Carries the left drive motor of a guide robot and lets its wheel follow the floor. Datum: floor, midway between the wheels; x left, y backward.

- Gearmotor: face at x = 150, body inward; shaft at y = 0, z = 75, pilot 34 mm; flange 80 mm square, centred at z = 90, with four M6 threads on a 94 mm circle
- Pivot block: x = 104.6 to 148.6, 25.4 mm wide; axis along x at y = -85, z = 55; a flanged bush at each end, 10 mm outside, flange 1 mm, 0.4 mm play
- Spring: 15 mm across, pressing down with about 20 N at x = 132, y = 67, round a fixed upright 8 mm guide
- Chassis: top at z = 27.4; it must limit the wheel to about 10 mm up and down
- Wheel: hub from x = 158, tyre from x = 162; bears 68 N
- Dry indoor floors
- 1,000 a year

Motor, pivot and spring can all hang on one folded sheet. It is 3.04 mm steel, laser-cut, bent and zinc plated; 1,000 a year wouldn't repay a stamping die.

A U wraps the pivot block, 46.8 mm between its legs, which leaves room for both bush flanges and their play. The two 10 mm bush holes are reamed in line after bending, because bends alone wouldn't align them.

The outer leg runs back as the motor plate, with a 34.3 mm pilot hole. At its tail a 30 mm wide flange turns inward under the spring. Its hole is a slot, 13.5 × 9.6 mm, since the flange swings in an arc past a fixed guide.

The bracket's own corners are the stops. The front one, at z = 30.4, meets the chassis when the wheel has risen 10 mm; the rear one, at z = 46, when it has dropped 9.6 mm.

The model, in CadQuery:

```python
"""Left swing bracket. A U round the pivot block. Its long leg carries the gearmotor and the spring's seat; its chin and heel stop on the chassis."""

import cadquery as cq

WHEEL_D = 150
AXLE_Z = WHEEL_D / 2
THICK = 3.04
BEND_R = {THICK: 4}
CLEAR = {2.2: 2.5, 2.9: 3.2, 3: 3.4, 4: 4.5, 5: 5.5, 6: 6.6}  # clearance holes
MOTOR_X = 150
MOTOR_W = 80
MOTOR_PCD = 94
MOTOR_PILOT = 34
MOTOR_OFFSET = 15
PIVOT_Y = -85
PIVOT_Z = 55
BUSH_D = 10
BLOCK_L = 44
BUSH_FLANGE = 1
PIVOT_PLAY = 0.4
BLOCK_X = MOTOR_X - BUSH_FLANGE - PIVOT_PLAY - BLOCK_L / 2
SWING_INNER = 2 * BLOCK_X - MOTOR_X
SWING_NOSE, SWING_CHIN, SWING_EYE, SWING_TAIL, SWING_HEEL = -111, 30.4, 72, 82, 46  # the wheel rises 10 over a sill, and drops 9.6 at the foot of a ramp
SPRING_X = 132
SPRING_Y = 67
SEAT_W = 30
SEAT_X = 120
SEAT_SLOT = (13.5, 9.6)

outer, inner, bend = MOTOR_X + THICK, SWING_INNER - THICK, BEND_R[THICK] + THICK
low, high, edge, eye_end = SWING_HEEL, AXLE_Z + MOTOR_OFFSET + MOTOR_W / 2 + 2, MOTOR_W / 2 + 2, PIVOT_Y + 17

# The U round the pivot block
gap = (
    cq.Workplane("XY", origin=(SWING_INNER, SWING_NOSE + THICK, SWING_CHIN))
    .box(MOTOR_X - SWING_INNER, eye_end - SWING_NOSE - THICK, SWING_EYE - SWING_CHIN, centered=False)
    .edges("|Z and <Y")
    .fillet(BEND_R[THICK])
)
eye = (
    cq.Workplane("XY", origin=(inner, SWING_NOSE, SWING_CHIN))
    .box(outer - inner, eye_end - SWING_NOSE, SWING_EYE - SWING_CHIN, centered=False)
    .edges("|Z and <Y")
    .fillet(bend)
    .cut(gap)
)

# The long leg
leg = (
    cq.Workplane("YZ", origin=(MOTOR_X, 0, 0))
    .polyline([
        (eye_end, SWING_CHIN),
        (-edge - 8, low),
        (edge, low),
        (SWING_TAIL - SEAT_W - 5, SWING_HEEL + bend + 2),
        (SWING_TAIL - SEAT_W, SWING_HEEL + bend + 2),
        (SWING_TAIL - SEAT_W, SWING_HEEL + bend),
        (SWING_TAIL, SWING_HEEL + bend),
        (SWING_TAIL, SWING_EYE),
        (edge, high),
        (-edge, high),
        (eye_end, SWING_EYE),
    ])
    .close()
    .extrude(THICK)
)
leg = (
    leg.edges("|X")
    .filter(lambda e: e.Center().z > SWING_EYE - 1 and e.Center().y > -edge - 1)
    .fillet(6)
)
leg = (
    leg.edges("|X")
    .filter(lambda e: e.Center().z < SWING_HEEL + bend + 3 and -edge - 9 < e.Center().y < SWING_TAIL - SEAT_W - 1)
    .fillet(2)
)

# The spring's seat
seat = (
    cq.Workplane("XZ", origin=(0, SWING_TAIL, 0))
    .polyline([
        (SEAT_X, SWING_HEEL),
        (outer, SWING_HEEL),
        (outer, SWING_HEEL + bend + 2),
        (MOTOR_X, SWING_HEEL + bend + 2),
        (MOTOR_X, SWING_HEEL + THICK),
        (SEAT_X, SWING_HEEL + THICK),
    ])
    .close()
    .extrude(SEAT_W)
    .edges("|Y and >X and <Z")
    .fillet(bend)
    .edges("|Y")
    .edges(cq.selectors.NearestToPointSelector((MOTOR_X, SWING_TAIL - SEAT_W / 2, SWING_HEEL + THICK)))
    .fillet(BEND_R[THICK])
)

pilot = cq.Workplane("YZ", origin=(MOTOR_X, 0, AXLE_Z)).circle(MOTOR_PILOT / 2 + 0.15).extrude(THICK)
motor_screws = (
    cq.Workplane("YZ", origin=(MOTOR_X, 0, AXLE_Z + MOTOR_OFFSET))
    .polarArray(MOTOR_PCD / 2, 45, 360, 4)
    .circle(CLEAR[6] / 2)
    .extrude(THICK)
)
spring_slot = (
    cq.Workplane("XY", origin=(SPRING_X, SPRING_Y, SWING_HEEL))
    .slot2D(*SEAT_SLOT, angle=90)
    .extrude(THICK)
)
pivot = (
    cq.Workplane("YZ", origin=(BLOCK_X, PIVOT_Y, PIVOT_Z))
    .circle(BUSH_D / 2)
    .extrude(BLOCK_L, both=True)
)

result = eye.union(leg).union(seat).cut(pilot).cut(motor_screws).cut(spring_slot).cut(pivot)
```
